- Seals a vacuum oven's mouth against its glass door pane and covers the gap between chamber and casing.
- Datum: front face of the chamber's flange; widths outward from its opening, 300 x 270 mm, R20.
- Flange: 12 wide, 3 thick. Behind it, the chamber wall takes up the first 2.5.
- Pane: 350 x 340, flat within 0.3; shut, it rests 6 in front of the flange.
- Casing: front face 26 behind the datum, opening edge at 13.5.
- Door liner: inner edge at 22.
- Shelves slide through the opening.
- Four springs first press the pane on with 140 N in all. Vacuum then adds 0.101 MPa over the sealed area, about 10,400 N.
- Up to 250 °C, with water and ethanol vapour.
- Laboratories replace it when worn. 2,000 a year for new ovens.

Two forces very unlike each other have to seal, so I give them separate features. The springs offer only 140 / 1,219 = 0.11 N per mm of seal. A lip, 1.5 mm thick at its root and 1 mm at its tip, stands 1 mm above the bead and bends under that. It leans outward, so the atmosphere presses it onto the glass.

Vacuum then sets the pane on a bead 10 mm wide and 6 mm high: 10,400 / (1,143 x 10) = 0.9 MPa, or 1.2 on its flat top, 7.7 mm wide. The bead starts 1 mm back from the opening, clear of the shelves.

A hook reaches 8 mm behind the flange and grips it with 0.3 mm of squeeze. Silicone grows more than steel when hot, so the hook is also bedded in silicone adhesive, which peels off with a worn gasket.

A thin skirt reaches back to the casing and covers the gap. It has 1° of draft, as all this is one compression moulding in heat-stabilised silicone, 70 Shore A.

CAD program (CadQuery, mm):

```python
"""Door gasket. One moulding, hooked behind the flange and bedded there in silicone adhesive, so that it stays when it grows hot; its skirt covers the gap to the shell.
The glass's springs bend its lip; vacuum squeezes the bead on the flange. Origin: middle of the mouth; z toward the glass."""

import math
import cadquery as cq

ROOM_W = 300
ROOM_H = 270
ROOM_R = 20
RIM_Y = -26
FLANGE_W = 12
FLANGE_T = 3
GASKET_NOSE, GASKET_LAND, GASKET_WALL, GASKET_SQUEEZE, GASKET_GRIP = 6, 3.5, 3, 1, 0.3
GASKET_INSET, GASKET_FACE, GASKET_HOOK = 1, 18, 8  # INSET, FACE: from the mouth to its inner and outer edge; HOOK: its reach behind the flange
GASKET_SKIRT, GASKET_DRAFT = 1.5, 1  # the skirt's thickness at its hem, and the degrees of draft on each side


def outline(points):
    """A face through clockwise corners (u, v), or (u, v, radius) where they are rounded."""
    corners = [p[:2] for p in reversed(points)]
    face = cq.Sketch().polygon([*corners, corners[0]])
    for u, v, radius in (p for p in points if len(p) == 3):
        face = face.reset().vertices(cq.selectors.NearestToPointSelector((u, v, 0))).fillet(radius)
    return face.reset()


def mouth():
    """The edge of the chamber's opening, from the middle of its right side."""
    w, h, r = ROOM_W / 2 - ROOM_R, ROOM_H / 2 - ROOM_R, ROOM_R
    return (
        cq.Workplane("XY")
        .moveTo(ROOM_W / 2, 0)
        .lineTo(ROOM_W / 2, h)
        .tangentArcPoint((-r, r))
        .lineTo(-w, ROOM_H / 2)
        .tangentArcPoint((-r, -r))
        .lineTo(-ROOM_W / 2, -h)
        .tangentArcPoint((r, -r))
        .lineTo(w, -ROOM_H / 2)
        .tangentArcPoint((r, r))
        .close()
    )


def round_mouth(section):
    """A ring from its section: outward from the chamber's opening, and along z."""
    return (
        cq.Workplane("XZ", origin=(ROOM_W / 2, 0, 0))
        .placeSketch(outline(section))
        .sweep(mouth(), transition="transformed")
    )


tip, land, outside = GASKET_NOSE + GASKET_SQUEEZE, GASKET_LAND, FLANGE_W + GASKET_WALL
behind, reach, draft = GASKET_GRIP - FLANGE_T, FLANGE_W - GASKET_HOOK, math.tan(math.radians(GASKET_DRAFT))
root, hem = behind - GASKET_WALL, outside - (land - 0.5 - RIM_Y) * draft
bead = [(GASKET_INSET, 0), (GASKET_INSET, GASKET_NOSE, 1.5), (FLANGE_W - 1, GASKET_NOSE, 1), (FLANGE_W - 0.5, land, 0.5)]
lip = [(outside - 1.7, land, 1), (GASKET_FACE - 0.7, tip), (GASKET_FACE, tip), (GASKET_FACE, tip - 0.7), (outside, land - 0.5)]
skirt = [(hem, RIM_Y), (hem - GASKET_SKIRT, RIM_Y), (hem - GASKET_SKIRT - (root - RIM_Y) * draft, root, 1)]
hook = [(reach, behind - GASKET_WALL / 2), (reach, behind), (FLANGE_W, behind, 0.5), (FLANGE_W, 0, 0.5)]

result = round_mouth([*bead, *lip, *skirt, *hook])
```
